Near the rear of a flapping toy bird, two wing films have to be held in place, one each side of a thin carbon tube. This part does that and ties on a second tube. Datum: axis and rear end of the upper tube.

- Upper tube, 1.5 mm diameter, ends here. Lower tube, also 1.5 mm, lies 6.8 mm below it and runs on aft.
- Films, 0.05 mm thick, lie 0.9 mm above and 0.8 mm below the upper tube's axis at the middle and rise 16 to 17° to each side with the wings closed. In flight the upper one's halves swing up by a further 35°, the lower one's down by 35°. Each has a slot 4.4 mm wide and 3 mm long, centred 0.55 mm ahead of the datum. Both are threaded on from below and must not lift off upward.
- The tail's carrier butts on from behind, 0.9 mm aft of the datum, and its web bears the lower film from below. Its 1.2 mm peg, 1.8 mm long and 3.6 mm below the upper axis, must find a close hole that stops the tail twisting.
- The part must locate itself along the tubes.
- 200,000 a year.

The films come on from below, so everything under the upper one has to pass a 4.4 × 3 mm slot. That makes the part a narrow post, 2.9 mm long, with 3.4 mm rings round the tubes and a 1.8 mm web between them.

At the top a hook, 1.8 mm wide and 1.3 mm high, runs 2 mm further aft over the upper film and keeps it down. Its underside is 1.3 mm above the tube's axis, so the rising film fits beneath it with the wings closed. At the top of the beat, at 52°, the film bears on the hook's rounded lower edges and bends round them.

The upper tube's hole is blind and 2 mm deep. The part stops on the tube's end and needs no gauge. The lower hole goes right through. Both are 1.55 mm, to leave room for glue. The peg's hole is closer, 1.22 mm, since it squares the tail.

ABS glues readily. All holes lie along one direction, so a plain two-part injection mould makes it.

The part in CadQuery (millimetres):

```python
"""Wing anchor. A post from boom (the lower tube) to spine (the upper one), which goes through both films and keeps them taut; its hook holds them down. It stops on the spine's end. The origin lies on the spine's axis at the post's front face, 2 mm ahead of the spine's end; Y runs up, Z forward."""

import cadquery as cq

LEAD_IN = 0.2  # at the mouths of the small bores
ROD_D = 1.5
SPINE_Y, SPINE_L = 7.6, 72.5
BOOM_Z = -6.8
GLUE_PLAY = 0.05
ANCHOR_Y, ANCHOR_END, RING_R = 78.1, 81, 1.7
KEY_D = 1.2
KEY_Z = -3.6


def bore(d, depth, lead_in=LEAD_IN):
    """A hole down from z = 0, d at its floor, with a chamfered mouth; to subtract."""
    return (
        cq.Workplane("XZ")
        .polyline([(0, 0), (0, -depth), (d / 2, -depth), (d / 2, -lead_in), (d / 2 + lead_in, 0)])
        .close()
        .revolve(360, (0, 0), (0, 1))
    )


def spine_seat():
    return bore(ROD_D + GLUE_PLAY, SPINE_Y + SPINE_L - ANCHOR_Y)


thick, hook_under, hook_t, hook_w, hook_l = ANCHOR_END - ANCHOR_Y, 1.3, 1.3, 1.8, 2

hook = (
    cq.Workplane("XY")
    .box(hook_w, hook_t, thick + hook_l, centered=(True, False, False))
    .edges("|Z")
    .fillet(0.4)
    .translate((0, hook_under, -thick - hook_l))
)

anchor = (
    cq.Workplane("XY")
    .pushPoints([(0, 0), (0, BOOM_Z)])
    .circle(RING_R)
    .extrude(-thick)
    .pushPoints([(0, (BOOM_Z + hook_under) / 2)])
    .slot2D(hook_under - BOOM_Z + hook_w, hook_w, 90)
    .extrude(-thick)
    .pushPoints([(0, KEY_Z)])
    .circle(KEY_D / 2 + 0.9)
    .extrude(-thick)
    .union(hook)
    .cut(spine_seat())
    .cut(bore(ROD_D + GLUE_PLAY, thick).translate((0, BOOM_Z, 0)))
    .cut(bore(KEY_D + 0.02, thick).rotate((0, 0, 0), (1, 0, 0), 180).translate((0, KEY_Z, -thick)))
)

result = anchor
```
